This part closes the front of a small servo motor, carries its front bearing and bolts it to the machine. Zero is the face that meets the motor body; forward is plus. Angles run anticlockwise from the front.

Machine side: spigot 80 j6, 3 mm high; four M6 screws at 45° on a 100 mm circle. The mounting face lies at +8 mm, level with a shaft shoulder on which a hub seats and turns. Room is 100 mm square.

Body side: a 74 H7 bore, which narrows from 76 mm over its first 2.8 mm to let an O-ring in; four M4 threads from 33° and a 3.2 mm slip hole at 57° for a 3 mm dowel, all on an 88 mm circle. The winding ends at -21.8 mm.

Inside: a 17 x 40 x 12 bearing from -14 to -2 mm, fixed both ways, under 270 N radially and 180 N axially. The shaft has a 16.9 mm seal track from +0.4 to +6.5 mm. Its 17 mm circlip, from -2 to -1 mm, goes on from the front once the bearing is on the shaft, and before the seal. Water jets reach the front. We make 1,500 a year.

At 1,500 a year a gravity die pays, and A356 casts well. I cast the ribbed shape, then turn both sides so that register, bearing seat and spigot share one axis. Six drafted pockets, 9 mm deep, leave 4 mm ribs between the bearing boss and the register.

The bearing sits in a 40.02 mm seat, to be bonded, between a shoulder in front and a circlip groove behind. In front of it a 30 mm bore takes a 5 mm lip seal. The recess round the shaft lies 2 mm under the mounting face, so a hub turns free.

The register is 73.99 mm across and 8 mm long. Its groove, 71 mm across, squeezes a 2 mm O-ring by 0.5 mm. The M4 heads sink 4.4 mm into the front, so none stands above the mounting face. Shallow 13 mm spot faces give the M6 washers a flat seat on the painted back.

The model, in FreeCAD:

```python
"""Flange."""

import FreeCAD as App
import Part
from FreeCAD import Vector
from math import asin, cos, degrees, radians, sin, tan

CLEARANCE = {3: 3.4, 4: 4.5, 5: 5.5}
LEAD_IN = 0.5
EDGE = 0.3
HOUSING_L = 161
FRONT_BORE_D = 74
FLANGE_PCD = 88
FLANGE_ANGLE = 33
DOWEL_ANGLE = 57
DOWEL_TIGHT_D = 2.97
FLANGE, FLANGE_CORNER_D, FLANGE_T = 88, 115, 8
MOUNT_PCD, MOUNT_ANGLE, MOUNT_HOLE = 100, 45, 7
WASHER_SEAT_D, WASHER_SEAT_DEPTH = 13, 0.3
SPIGOT_D, SPIGOT_H, SPIGOT_RECESS_D = 80, 3, 72
RECESS_DEPTH = 2  # under the mounting face and the shaft's shoulder, so that a hub runs free
REGISTER_L = 8
FRONT_BOSS_D, FRONT_BOSS_L = 48, 18.5
HEAD_BORE_D, HEAD_BORE_DEPTH = 7.5, 4.4
O_GROOVE_D, O_GROOVE_W, O_RING_Z = 71, 2.7, -4.4  # stretches the ring by 3 %
SEAL_D = 30
SEAL_SEAT_DEPTH = 5.3
SEAL_STOP_D, SEAL_STOP_T = 26.5, 1.2
FRONT_BEARING_Z, BEARING_STOP_D = -14, 34  # its inner face, from the flange's back
FIT_PLAY = 0.01  # off the diameter of a register: the middle of h6, in an H7 bore
RIBS, DRAFT = 6, 3
POCKET_CORNER_R, POCKET_FLOOR_R = 3, 1
FLANGE_RIB, FLANGE_POCKET_R, FLANGE_POCKET_DEPTH = 4, (25.5, 33), 9
FRONT_BEARING = (17, 40, 12, 24.4, 24.9)
FRONT_SEAT_D = FRONT_BEARING[1] + 0.02
BORE_CLIP_D, BORE_CLIP_T = 42.5, 1.75
CLIP_PLAY = 0.1
FACE_AT = HOUSING_L + FLANGE_T
SEAL_AT = FACE_AT - RECESS_DEPTH - SEAL_SEAT_DEPTH
ORIGIN, X_AXIS, Z_AXIS = Vector(0, 0, 0), Vector(1, 0, 0), Vector(0, 0, 1)


def polar(radius, angle, z=0):
    return Vector(radius * cos(radians(angle)), radius * sin(radians(angle)), z)


def chamfered(corners):
    """A turned outline of (diameter, z); a third number chamfers that square corner."""
    sign = lambda v: (v > 0) - (v < 0)
    outline = []
    for k, (d, z, *size) in enumerate(corners):
        if size:
            for near in (corners[k - 1], corners[(k + 1) % len(corners)]):
                outline.append((d + 2 * size[0] * sign(near[0] - d), z + size[0] * sign(near[1] - z)))
        else:
            outline.append((d, z))
    return outline


def turned(corners):
    """The half section, revolved about z."""
    points = [Vector(d / 2, 0, z) for d, z in chamfered(corners)]
    return Part.Face(Part.makePolygon(points + points[:1])).revolve(ORIGIN, Z_AXIS, 360)


def clipped_square(width, corner_d, thickness):
    square = Part.makeBox(width, width, thickness, Vector(-width / 2, -width / 2, 0))
    return square.common(Part.makeCylinder(corner_d / 2, thickness + 2, Vector(0, 0, -1)))


def pocket_outline(rib, radii, inset, z):
    """The room between two ribs of an end shield."""
    half = 180 / RIBS
    corner_r = POCKET_CORNER_R - inset
    # The corners' centres stay in place, whatever the inset
    inner_r, outer_r = radii[0] + POCKET_CORNER_R, radii[1] - POCKET_CORNER_R
    inner = half - degrees(asin((rib / 2 + POCKET_CORNER_R) / inner_r))
    outer = half - degrees(asin((rib / 2 + POCKET_CORNER_R) / outer_r))
    corners = []
    for radius, angle, start, end in (
        (outer_r, outer, outer, 90 + half),
        (inner_r, inner, 90 + half, 180 + inner),
        (inner_r, -inner, 180 - inner, 270 - half),
        (outer_r, -outer, 270 - half, 360 - outer),
    ):
        centre = polar(radius, angle, z)
        corners.append([centre + polar(corner_r, a) for a in (start, (start + end) / 2, end)])
    a, b, c, d = corners
    curves = [
        Part.Arc(*a),
        Part.LineSegment(a[2], b[0]),
        Part.Arc(*b),
        Part.Arc(b[2], Vector(radii[0] + inset, 0, z), c[0]),
        Part.Arc(*c),
        Part.LineSegment(c[2], d[0]),
        Part.Arc(*d),
        Part.Arc(d[2], Vector(radii[1] - inset, 0, z), a[0]),
    ]
    return Part.Wire([curve.toShape() for curve in curves])


def cast_pocket(rib, radii, depth, over=0.5):
    """A drafted pocket from z = 0 down; it starts a little over its mouth."""
    slope = tan(radians(DRAFT))
    pocket = Part.makeLoft([
        pocket_outline(rib, radii, -over * slope, over),
        pocket_outline(rib, radii, depth * slope, -depth)], True, True)
    floor = [e for e in pocket.Edges if e.CenterOfMass.z < 0.01 - depth]
    return pocket.makeFillet(POCKET_FLOOR_R, floor)


FRONT_SEAT_END = FRONT_BEARING_Z + FRONT_BEARING[2]
BORE_CLIP_GROOVE = (FRONT_BEARING_Z - BORE_CLIP_T - CLIP_PLAY, FRONT_BEARING_Z)
O_GROOVE = (O_RING_Z - O_GROOVE_W / 2, O_RING_Z + O_GROOVE_W / 2)
REGISTER_D = FRONT_BORE_D - FIT_PLAY
RECESS_Z, SEAL_Z = FLANGE_T - RECESS_DEPTH, SEAL_AT - HOUSING_L
RECESS_FLOOR_D = SPIGOT_RECESS_D - 2 * (SPIGOT_H + RECESS_DEPTH)
BEARING_STOP = [(FRONT_SEAT_D, FRONT_SEAT_END), (BEARING_STOP_D, FRONT_SEAT_END), (BEARING_STOP_D, SEAL_Z - SEAL_STOP_T), (SEAL_STOP_D, SEAL_Z - SEAL_STOP_T)]
SEAL_SEAT = [(SEAL_STOP_D, SEAL_Z), (SEAL_D, SEAL_Z), (SEAL_D, RECESS_Z - 1), (SEAL_D + 0.8, RECESS_Z)]

seat, top = FRONT_SEAT_D, FLANGE_T + SPIGOT_H
flange = clipped_square(FLANGE, FLANGE_CORNER_D, FLANGE_T)
rims = [e for e in flange.Edges if abs(e.CenterOfMass.z - FLANGE_T / 2) > 1]
flange = flange.makeChamfer(EDGE, rims)

# Bearing boss, register with its O-ring groove, and spigot
flange = flange.fuse(turned([
    (0, -FRONT_BOSS_L), (FRONT_BOSS_D, -FRONT_BOSS_L, LEAD_IN), (FRONT_BOSS_D, -REGISTER_L),
    (REGISTER_D, -REGISTER_L, LEAD_IN), (REGISTER_D, O_GROOVE[0]), (O_GROOVE_D, O_GROOVE[0]), (O_GROOVE_D, O_GROOVE[1]),
    (REGISTER_D, O_GROOVE[1]), (REGISTER_D, 1), (SPIGOT_D, 1), (SPIGOT_D, top, LEAD_IN), (0, top)])).removeSplitter()

# Circlip groove, bearing seat, the seal's seat with its stop, and the recess
flange = flange.cut(turned([
    (0, -FRONT_BOSS_L), (seat + 2 * LEAD_IN, -FRONT_BOSS_L), (seat, LEAD_IN - FRONT_BOSS_L),
    (seat, BORE_CLIP_GROOVE[0]), (BORE_CLIP_D, BORE_CLIP_GROOVE[0]), (BORE_CLIP_D, BORE_CLIP_GROOVE[1]), (seat, BORE_CLIP_GROOVE[1]),
    *BEARING_STOP, *SEAL_SEAT, (RECESS_FLOOR_D, RECESS_Z), (SPIGOT_RECESS_D, top), (0, top)]))

pocket = cast_pocket(FLANGE_RIB, FLANGE_POCKET_R, FLANGE_POCKET_DEPTH)
pocket.rotate(ORIGIN, X_AXIS, 180)
pocket.translate(Vector(0, 0, -REGISTER_L))
for k in range(RIBS):
    flange = flange.cut(pocket.rotated(ORIGIN, Z_AXIS, k * 360 / RIBS))

through = FLANGE_T + 2
for k in range(4):
    angle = MOUNT_ANGLE + 90 * k
    flange = flange.cut(Part.makeCylinder(MOUNT_HOLE / 2, through, polar(MOUNT_PCD / 2, angle, -1)))
    flange = flange.cut(Part.makeCylinder(WASHER_SEAT_D / 2, WASHER_SEAT_DEPTH + 1, polar(MOUNT_PCD / 2, angle, -1)))
flange = flange.cut(Part.makeCylinder(DOWEL_TIGHT_D / 2, through, polar(FLANGE_PCD / 2, DOWEL_ANGLE, -1)))
for k in range(4):
    angle = FLANGE_ANGLE + 90 * k
    flange = flange.cut(Part.makeCylinder(CLEARANCE[4] / 2, through, polar(FLANGE_PCD / 2, angle, -1)))
    flange = flange.cut(Part.makeCylinder(HEAD_BORE_D / 2, HEAD_BORE_DEPTH + 1, polar(FLANGE_PCD / 2, angle, FLANGE_T - HEAD_BORE_DEPTH)))

result = flange.removeSplitter()
Part.show(result)
```
